- Holds the water of an ultrasonic cleaner and passes 42 kHz vibration into it.
- Datum: top face of the tank's rim; plan is an oval about two centres 25 mm apart, front to rear.
- Water: at least 0.55 L, with a level the user can see.
- Basket: hangs inside without touching. Radius 60.8 mm at 4.6 mm above datum, narrowing 4° a side down to 44.4 mm below, corner radius 12 mm.
- Soft sealing ring: wraps the rim, pressed from both sides at radius 66.6 mm, in a seat of radius 70.9 mm.
- Piezo disc, 52 x 3 mm, bonded under the middle; its lower face no more than 56 mm below datum. A temperature switch and its holder reach 43 mm sideways from the centre.
- M4 earth stud at 40 mm sideways, 76.5 mm rearward of the oval's centre, outside the ring.
- Detergent, cavitation, and over 100 °C if run dry.
- 60,000 a year.

Cavitation, detergent and dry heat rule out plastic, and the earth stud needs metal to weld to. Stainless 304, 0.61 mm thick, is deep drawn in one piece, so no seam lies under water. The blank of about 245 mm against an opening equal to a 140 mm circle gives a draw ratio of 1.75.

The wet opening is 150 x 125 mm and the depth 51.5 mm. That leaves 7.1 mm under the basket. The wall slopes 2°. Inner bends are 10 mm at the floor and 2.5 mm at the flange, and the floor stays flat for disc and switch.

A 0.7 mm step in the wall, 8 mm below the rim, is the fill line: it can't wear off, and it marks 0.63 L.

The flange reaches radius 69 mm, inside the ring. One tab, 10 mm wide, runs on through the ring to the earth stud.

The part in CadQuery (millimetres):

```python
"""Tank. It is drawn in its place in the cleaner: z = 0 is the table, the top face of the rim (the datum) lies at z = 85.4, the oval's centre at y = 1.5, and +y points to the rear."""

import math
import cadquery as cq

DRAFT = 1
BATH_Y, STRAIGHT = 1.5, 25
WELL_WALL = 2.2
LEDGE = 90
SEAL_T = 2.4
FLANGE = LEDGE - WELL_WALL - SEAL_T
TANK_R, TANK_DEPTH, TANK_T, TANK_SLOPE, FLANGE_R = 62.5, 51.5, 0.61, 2, 69
TANK_BENDS = (10, 2.5)  # inner radii at floor and flange
FILL, FILL_STEP = 8, (0.7, 2)  # the fill line is a step in the wall, so far under the flange
REAR_END = cq.Location((0, BATH_Y + STRAIGHT / 2, 0))
EARTH_TAB, EARTH_W = REAR_END * cq.Location((0, 0, 0), (0, 0, 1), 58) * cq.Location((75.5, 0, 0)), 10  # the flange runs out through the seal to the earth stud


def lean(height, angle=DRAFT):
    return height * math.tan(math.radians(angle))


def oval(section):
    """Carries a section, drawn as radius and height in the XZ plane, round the bath."""
    start = cq.Workplane("XZ", origin=(0, BATH_Y + STRAIGHT / 2, 0)).placeSketch(section)
    end = start.revolve(180, (0, 0, 0), (0, 1, 0), combine=False)
    side = start.extrude(STRAIGHT, combine=False)
    half = end.union(side)
    return half.union(half.rotate((0, BATH_Y, 0), (0, BATH_Y, 1), 180))


def profile(points, radii=None):
    sketch = cq.Sketch().polygon([*points, points[0]])
    for k, radius in (radii or {}).items():
        corner = cq.selectors.NearestToPointSelector((*points[k], 0))
        sketch = sketch.reset().vertices(corner).fillet(radius)
    return sketch.reset()


def tank_form(t, reach):
    """Section of all that lies above a face of the tank: the wet one at t = 0, the outer one at t = TANK_T."""
    top, floor, mark = FLANGE - t, FLANGE - TANK_DEPTH - t, FLANGE - FILL - t / 5
    wall = [(TANK_R + t - lean(top - z, TANK_SLOPE) - step, z) for z, step in ((floor, FILL_STEP[0]), (mark - FILL_STEP[1], FILL_STEP[0]), (mark, 0), (top, 0))]
    hollow, round_ = TANK_BENDS[1] + t, TANK_BENDS[1] + TANK_T - t
    return profile([(0, floor), *wall, (reach, top), (reach, FLANGE + 20), (0, FLANGE + 20)], {1: TANK_BENDS[0] + t, 2: round_, 3: hollow, 4: round_})


earth_tab = (
    cq.Workplane(cq.Plane(cq.Location((0, 0, FLANGE)) * EARTH_TAB))
    .center(-2, 0)
    .rect(14, EARTH_W)
    .extrude(-TANK_T)
    .edges("|Z")
    .fillet(2)
)

tank = oval(tank_form(TANK_T, FLANGE_R)).cut(oval(tank_form(0, FLANGE_R))).union(earth_tab)

result = tank
```
